- Base that carries everything in a 3 kg desk or rack switch, 440 x 220 x 44 mm. 30,000 a year.
- Datum: centre of the case's underside; x across, y forward, z up.
- Front panel, welded on: side returns' inner faces x ±219, lower flange's top z 1, from y 97 forward.
- Cover slides on: inner sides x ±219, rear lips y -109, top z 43; it must be earthed. M3 screws: rear (±119.5, z 36.6); sides (y -100 and 89, z 22). Side vents: y -90 to 62, z 7 to 35.
- M3 standoffs, 5.4 holes: (200,83) (-208,58); y 50: x 174,117,60,4,-53,-109,-166; y -42: x 207,120,25,-80,-207; supply (100±47.6,-78±22.2).
- Countersunk M3 from below, y 89: x 116.8,3.7,-109.4,-179.8.
- Rear (x,z): inlet 27.5x20 (180.5,25.3), pushed with 60 N; M4 clinch nut (-200,22.7); lock slot 3x7 (-180.5,22.7); air holes under 5 mm.
- M3 clinch nuts, sides (y,z): (89,9) (89,35) (74,22). M4 stud (205,-80).

One piece of 1.0 mm galvanised steel carries all the fixings. A progressive die cuts it and forms the rear wall, corner tabs and front tongue; the long sides are folded on a brake.

The side walls stand at x ±218.6, which leaves the cover 0.4 mm to slide. Dimples 0.4 mm high bridge that gap to earth it, and the foremost ones meet the panel's returns for welding. The front tongue steps up 1 mm to lie on the panel's lower flange.

Plain sheet would give an M3 screw two threads, so the six cover screws get drawn collars: 2.1 / 0.5 = 4 threads.

The rear wall is folded only from the floor. Corner tabs 0.4 mm inside it stop it when the mains plug is pushed.

The rear wall passes air through 452 hexagons, 3.5 mm across flats with 1.1 mm webs, 58% open. Behind the cover's vents the sides have plain 154 x 30 mm windows.

The part in build123d (millimetres):

```python
"""Tray."""

from math import radians, tan
from build123d import *
from build123d.topology.shape_core import SkipClean

WIDTH, DEPTH, HEIGHT = 440, 220, 44
SHEET = 1
BEND_R = 1
RELIEF = 1.5
LAP, DIMPLE_D = 0.4, 4  # play where sheets slide on each other; bare dimples as high bridge it and earth the cover
CORNER = SHEET + BEND_R
SIDE, FRONT, REAR, MID = WIDTH / 2, DEPTH / 2, -DEPTH / 2, HEIGHT / 2
WALL_X, WALL_Y, WALL_TOP = SIDE - SHEET - LAP, REAR + SHEET, HEIGHT - CORNER  # the tray, inside the cover
REAR_WALL_X, SIDE_WALL_Y = WALL_X - CORNER - RELIEF / 2, WALL_Y + SHEET + LAP + CORNER
PROP, EAR_Z = 8, CORNER + RELIEF  # tabs that back the rear wall against the mains plug; foot of tabs and ears
RETURN = 13  # depth of the panel's flanges
SEAM_Y = FRONT - RETURN
JOGGLE, JOGGLE_Y, TONGUE_X, TONGUE_END = 30, SEAM_Y - 2.4, 215, FRONT - 3  # stepped tongues inside the panel
SIDE_DIMPLES = [(y, MID + s * 10) for y in (-98, 81, 102) for s in (-1, 1)]  # the front ones are welded to the panel
VENT_AF, VENT_PITCH, VENT_RISE, VENT_ROWS = 3.5, 4.6, 4, 7
REAR_VENT, SIDE_VENT = (-8, 17.5, 65), (-14, 21, 33)  # middle, height, holes in a long row
WINDOW, WINDOW_R = (154, 30), 2  # in the tray's sides, behind the vents
REAR_SCREWS = [(x, 36.6) for x in (-119.5, 119.5)]
SIDE_SCREWS = [(y, MID) for y in (-100, 89)]
RACK_HOLES = [(89, MID - 13), (89, MID + 13), (74, MID)]  # M3
M3 = 3
M4 = 4
CLEAR_M3 = 3.6
COLLAR = 1.1
HEAD_D = 5
NUT_HOLE = {M3: 4.2, M4: 5.4}  # self-clinching nuts
EARTH_AT, LOCK_AT, LOCK = (-200, 22.7), (-180.5, 22.7), (3, 7)  # standard cable lock slot
INLET_AT, INLET_HOLE, INLET_R = (180.5, 25.3), (27.5, 20), 3
STUD_AT = (205, -80)
STANDOFF_D = 5.4
MOUNTS = [(200, 83), (-208, 58), *[(x, 50) for x in (174, 117, 60, 4, -53, -109, -166)], *[(x, -42) for x in (207, 120, 25, -80, -207)]]
SPACER_Y = 89
SUPPLY_AT = (100, -78)
SUPPLY_HOLES = (95.25, 44.45)
SUPPLY_MOUNTS = [(i * SUPPLY_HOLES[0] / 2, j * SUPPLY_HOLES[1] / 2) for i in (-1, 1) for j in (-1, 1)]
POSTS = MOUNTS + [(SUPPLY_AT[0] + x, SUPPLY_AT[1] + y) for x, y in SUPPLY_MOUNTS]
BLOCK = (112.6, 32, 25.4)
BLOCK_GAP = 0.5
BLOCK_X = [3.7 + k * (BLOCK[0] + BLOCK_GAP) for k in (1, 0, -1)]
CAGES_X, FOIL = -187.1, 0.3
SFP_W = 14
CAGES_W = 2 * (SFP_W + 2 * FOIL)
CAGE_X = [CAGES_X + s * CAGES_W / 4 for s in (1, -1)]
SPACERS = [(x, SPACER_Y) for x in (*BLOCK_X, CAGE_X[0])]
BASE = (Align.CENTER, Align.CENTER, Align.MIN)
TOP = (Align.CENTER, Align.CENTER, Align.MAX)


def on_rear(x, z, y=REAR):
    return Location((x, y, z), (90, 0, 0))


def on_side(s, y, z, x=SIDE):
    return Location((s * x, y, z), (0, s * 90, 0))


def on_bottom(x, y, z=0):
    return Location((x, y, z), (180, 0, 0))


def across(y):
    """Sketch plane at y: x to the right, z up; it extrudes toward the rear."""
    return Plane.XZ.offset(-y)


def joggle(z, step):
    """Middle line of a stepped tongue, as (y, z) points."""
    y = JOGGLE_Y + (BEND_R + SHEET / 2) * tan(radians(JOGGLE / 2))
    return [(y, z), (y + abs(step) / tan(radians(JOGGLE)), z + step), (TONGUE_END, z + step)]


def vent_holes(middle, height, count):
    return [(middle + (k - (count - 1 - row % 2) / 2) * VENT_PITCH, height + (row - (VENT_ROWS - 1) / 2) * VENT_RISE)
            for row in range(VENT_ROWS) for k in range(count - row % 2)]


SPACER_SCREWS = [on_bottom(x, y) for x, y in SPACERS]
TAPPED = [on_rear(x, z, WALL_Y) for x, z in REAR_SCREWS] + [on_side(s, y, z, WALL_X) for s in (-1, 1) for y, z in SIDE_SCREWS]
AT_RACK_NUTS = [on_side(s, y, z, WALL_X - SHEET) * Rot(180, 0, 0) for s in (-1, 1) for y, z in RACK_HOLES]
AT_LUG_NUT = on_rear(*EARTH_AT, WALL_Y + SHEET) * Rot(180, 0, 0)


def folded(plane, path, length, t=SHEET, r=BEND_R):
    """Bent sheet whose middle follows path, extruded from the plane."""
    with BuildPart() as sheet:
        with BuildSketch(plane):
            with BuildLine():
                FilletPolyline(*path, radius=r + t / 2)
            trace(line_width=t)
        extrude(amount=length)
    return sheet.part


def countersink():
    """Seat of a case screw, below z = 0."""
    with BuildPart() as seat:
        Cone(CLEAR_M3 / 2, HEAD_D / 2, (HEAD_D - CLEAR_M3) / 2, align=TOP)
        Cylinder(CLEAR_M3 / 2, SHEET, align=TOP)
    return seat.part


def dimple():
    """It stands on z = 0; its hollow is the same shape, one thickness lower."""
    with BuildPart() as form:
        Cone(DIMPLE_D / 2 + LAP, DIMPLE_D / 2, LAP, align=BASE)
    return form.part


def honeycomb(vent):
    with BuildSketch() as holes:
        with Locations(*vent_holes(*vent)):
            RegularPolygon(VENT_AF / 2, 6, major_radius=False, rotation=30)
    return holes.faces()


m, end = SHEET / 2, JOGGLE_Y - RELIEF
with BuildPart() as tray:
    add(folded(across(end), [(m - WALL_X, WALL_TOP), (m - WALL_X, m), (WALL_X - m, m), (WALL_X - m, WALL_TOP)], end - SIDE_WALL_Y))
    add(folded(Plane.YZ.offset(-REAR_WALL_X), [(WALL_Y + m, WALL_TOP), (WALL_Y + m, m), (0, m)], 2 * REAR_WALL_X))
    add(folded(Plane.YZ.offset(-TONGUE_X), [(0, m), *joggle(m, SHEET)], 2 * TONGUE_X))
    with BuildSketch(Plane.YZ.offset(m - WALL_X), Plane.YZ.offset(WALL_X - m)):  # ears behind the panel's returns
        with Locations((end, EAR_Z)):
            Rectangle(TONGUE_END - end, WALL_TOP - EAR_Z, align=Align.MIN)
    extrude(amount=m, both=True)
    for s in (-1, 1):
        x, y = s * (WALL_X - m), SIDE_WALL_Y - CORNER + m
        add(folded(Plane.XY.offset(EAR_Z), [(x, 0), (x, y), (s * (WALL_X - PROP), y)], WALL_TOP - EAR_Z))
    with BuildSketch(Plane.YZ):
        with Locations(SIDE_VENT[:2]):
            RectangleRounded(*WINDOW, WINDOW_R)
    extrude(amount=SIDE, both=True, mode=Mode.SUBTRACT)
    with Locations(*POSTS):
        Cylinder(STANDOFF_D / 2, SHEET, align=BASE, mode=Mode.SUBTRACT)
    with Locations(STUD_AT):
        Cylinder(M4 / 2, SHEET, align=BASE, mode=Mode.SUBTRACT)
    with Locations(*SPACER_SCREWS):
        add(countersink(), mode=Mode.SUBTRACT)
    for x, mode in ((WALL_X, Mode.ADD), (WALL_X - SHEET, Mode.SUBTRACT)):
        with Locations(*[on_side(s, y, z, x) for s in (-1, 1) for y, z in SIDE_DIMPLES]):
            add(dimple(), mode=mode)
    with Locations(*TAPPED):  # drawn and tapped collars
        Cylinder((M3 + SHEET) / 2, SHEET + COLLAR, align=TOP)
        Cylinder(M3 / 2, SHEET + COLLAR, align=TOP, mode=Mode.SUBTRACT)
    for thread, places in ((M3, AT_RACK_NUTS), (M4, [AT_LUG_NUT])):
        with Locations(*places):
            Cylinder(NUT_HOLE[thread] / 2, SHEET, align=TOP, mode=Mode.SUBTRACT)
    with BuildSketch(across(WALL_Y)):
        with Locations(LOCK_AT):
            SlotOverall(LOCK[1], LOCK[0], rotation=90)
        with Locations(INLET_AT):
            RectangleRounded(*INLET_HOLE, INLET_R)
    extrude(amount=-SHEET, mode=Mode.SUBTRACT)
    with BuildSketch(across(WALL_Y + CORNER)):
        add(honeycomb(REAR_VENT))
    with SkipClean():
        extrude(amount=2 * CORNER, mode=Mode.SUBTRACT, clean=False)

result = tray.part
```
